A 240 mm² copper cable carrying 630 A, and 25 kA for a second, ends in this lug inside a sealed connector; fitters crimp it with DIN 46235 dies, which call for a barrel of 21.5 mm bore and 29 mm outside. With the bolt axis as origin and the cable leaving downward, the flat palm is clamped at 21 kN by an M12 stud between a copper rod's end face, 27.5 mm across, and a 29 mm washer; the 92 mm rod and the palm together must make 100 mm. The lug is pushed up a 41 mm bore and a 38 mm chamber into a 10 mm slot, the barrel's axis lies in the plane of the rod's face, and a rubber sleeve starts 105 mm below the bolt; 20,000 a year.

Rod length and spacing leave 8 mm for the palm. It is 35 mm wide, so the washer sits fully on its flat, and about 260 mm² remains at the neck: 2.4 A/mm², and more copper than the cable has.

Copper ETP is forged to shape; cut from a block, more than half would be swarf. Forging also leaves the barrel closed at its inner end, so no water passes along the strands. The dies part in the palm's contact face, which is also the barrel's centre plane. They ask for 3° of draft and 1.5 mm edge radii.

Contact faces, the 13 mm hole and the 52 mm deep barrel are then machined, and all is tinned. The barrel ends at 102 mm, 3 mm short of the sleeve. A 1.5 mm chamfer round the palm's tip leads it into the slot; it is milled, since it undercuts the edge where the dies part.

The model, in FreeCAD:

```python
"""Cable lug. The bolt's axis is Z, the cable leaves toward -Y, and the palm meets the rod at z = 0.

A chamfer round the palm's tip, which runs out at both sides, leads it into the slot.
"""

from math import atan, cos, radians, sin, tan

import FreeCAD as App
import Part
from FreeCAD import Vector

PALM_W, PALM_T, PALM_HOLE, PALM_R, FORGE_DRAFT = 35, 8, 13, 1.5, 3
PALM_CHAMFER, RUN_OUT = 1.5, 2
PALM_NECK_Y, PALM_ROOT_W, PALM_ROOT_Y, PALM_BLEND = -32, 22, -55, 20
BARREL_D, BARREL_BORE, BARREL_DEPTH, BARREL_CHAMFER = 29, 21.5, 52, 1
DOME_Y, LUG_END_Y = -50, -102
DRILL_ANGLE = 140

ORIGIN, Y_AXIS, Z_AXIS = Vector(0, 0, 0), Vector(0, 1, 0), Vector(0, 0, 1)


def outline(*corners):
    """A closed section."""
    points = [Vector(*corner) for corner in corners]
    return Part.Face(Part.makePolygon(points + points[:1]))


def drill_point(d):
    return d / 2 / tan(radians(DRILL_ANGLE / 2))


def palm_section(z):
    """The palm's outline at height z, drawn in by the forging draft."""
    inset = z * tan(radians(FORGE_DRAFT))
    half, blend = PALM_W / 2 - inset, PALM_BLEND - inset
    lean = atan((PALM_W - PALM_ROOT_W) / 2 / (PALM_NECK_Y - PALM_ROOT_Y))
    blend_x = PALM_W / 2 - PALM_BLEND
    blend_y = PALM_NECK_Y + PALM_BLEND * tan(lean / 2)

    def on_blend(side, angle):
        return Vector(side * (blend_x + blend * cos(angle)), blend_y - blend * sin(angle), z)

    root_y = PALM_ROOT_Y + inset
    neck = on_blend(1, lean)
    root_x = neck.x - (neck.y - root_y) * tan(lean)
    right, left = Vector(half, 0, z), Vector(-half, 0, z)
    root_right, root_left = Vector(root_x, root_y, z), Vector(-root_x, root_y, z)
    curves = [
        Part.Arc(right, Vector(0, half, z), left),
        Part.LineSegment(left, on_blend(-1, 0)),
        Part.Arc(on_blend(-1, 0), on_blend(-1, lean / 2), on_blend(-1, lean)),
        Part.LineSegment(on_blend(-1, lean), root_left),
        Part.LineSegment(root_left, root_right),
        Part.LineSegment(root_right, on_blend(1, lean)),
        Part.Arc(on_blend(1, lean), on_blend(1, lean / 2), on_blend(1, 0)),
        Part.LineSegment(on_blend(1, 0), right),
    ]
    return Part.Wire([curve.toShape() for curve in curves])


def lug_solid():
    """Palm and barrel before they are drilled; the dies part in the palm's lower face."""
    palm = Part.makeLoft([palm_section(0), palm_section(PALM_T)], True, True)
    rim = [e for e in palm.Edges
           if e.BoundBox.ZMin > PALM_T - 0.01 and e.CenterOfMass.y > PALM_ROOT_Y + 1]
    palm = palm.makeFillet(PALM_R, rim)

    r = BARREL_D / 2
    top, side = Vector(0, DOME_Y + r, 0), Vector(r, DOME_Y, 0)
    end, end_side = Vector(0, LUG_END_Y, 0), Vector(r, LUG_END_Y, 0)
    dome = Part.Arc(side, Vector(r * cos(radians(45)), DOME_Y + r * sin(radians(45)), 0), top)
    section = Part.Wire([
        dome.toShape(),
        Part.makeLine(top, end),
        Part.makeLine(end, end_side),
        Part.makeLine(end_side, side),
    ])
    barrel = Part.Face(section).revolve(ORIGIN, Y_AXIS, 360)
    return palm.fuse(barrel).removeSplitter()


bore, floor, tip = BARREL_BORE / 2, LUG_END_Y + BARREL_DEPTH, PALM_W / 2 - PALM_CHAMFER + RUN_OUT

lug = lug_solid()
lug = lug.cut(Part.makeCylinder(PALM_HOLE / 2, PALM_T + 2, Vector(0, 0, -1)))

chamfer = outline((tip - RUN_OUT, 0, 0), (tip, 0, 0), (tip, 0, RUN_OUT)).revolve(ORIGIN, Z_AXIS, 180)
lug = lug.cut(chamfer)
run_out = Part.makeCone(RUN_OUT, 0, RUN_OUT, Vector(tip, 0, 0))
for angle in (0, 180):
    lug = lug.cut(run_out.rotated(ORIGIN, Z_AXIS, angle))

barrel_bore = outline((0, LUG_END_Y, 0), (bore + BARREL_CHAMFER, LUG_END_Y, 0),
                      (bore, LUG_END_Y + BARREL_CHAMFER, 0), (bore, floor, 0),
                      (0, floor + drill_point(BARREL_BORE), 0)).revolve(ORIGIN, Y_AXIS, 360)
lug = lug.cut(barrel_bore)

result = lug.removeSplitter()
Part.show(result)
```
